Goods on a flat cart deck need a low barrier along each long side, which people will also grab. Please design the barrier itself. Its feet exist already.

The feet are steel discs, 47 mm across and 4 mm thick, lying on the deck with centres 556 mm apart. Their centre holes will be drilled to suit you. Their undersides must stay flat on the painted deck. Measured from the deck's surface, the barrier should reach at least 120 mm and stay under 150 mm. Containers may come within 30 mm of the line between the feet, and the deck's edge is 32 mm outside it.

The load is 250 N sideways, anywhere along the top. No sharp ends or corners, please. Indoor use, painted, 600 a year.

One bent tube gives two legs and a top bar with no joint or open end within reach. I choose 16 x 1.2 mm S235 tube, with a section modulus of 192 mm³.

With the whole 250 N next to one leg, its root sees 250 x 123 = 31 N m, or 160 MPa. At mid-span, taken as a simply supported beam, the top bar sees 250 x 556/4 = 35 N m, or 181 MPa. Both stay under the 235 MPa yield.

The top is 135 mm above the deck. The bends have an axis radius of 24 mm, one and a half diameters. That is tight for a thin wall, so the tube is bent over a mandrel. The legs end 1 mm above the deck. This leaves a small step inside each foot's hole, where a weld from below can lie without standing proud of the flat underside.

The model, in build123d:

```python
"""Side rail."""

from build123d import *

TUBE_D = 16
GUARD_H = 135
TUBE_WALL = 1.2
SIDE_RAIL_SPAN = 556
TUBE_START = 1
TUBE_BEND = 24  # 1.5 diameters
span = SIDE_RAIL_SPAN

top = GUARD_H - TUBE_D / 2
with BuildPart() as tube:
    with BuildLine(Plane.XZ):
        FilletPolyline((-span / 2, TUBE_START), (-span / 2, top), (span / 2, top), (span / 2, TUBE_START), radius=TUBE_BEND)
    with BuildSketch(Plane((-span / 2, 0, TUBE_START))):
        Circle(TUBE_D / 2)
        Circle(TUBE_D / 2 - TUBE_WALL, mode=Mode.SUBTRACT)
    sweep()

result = tube.part
```
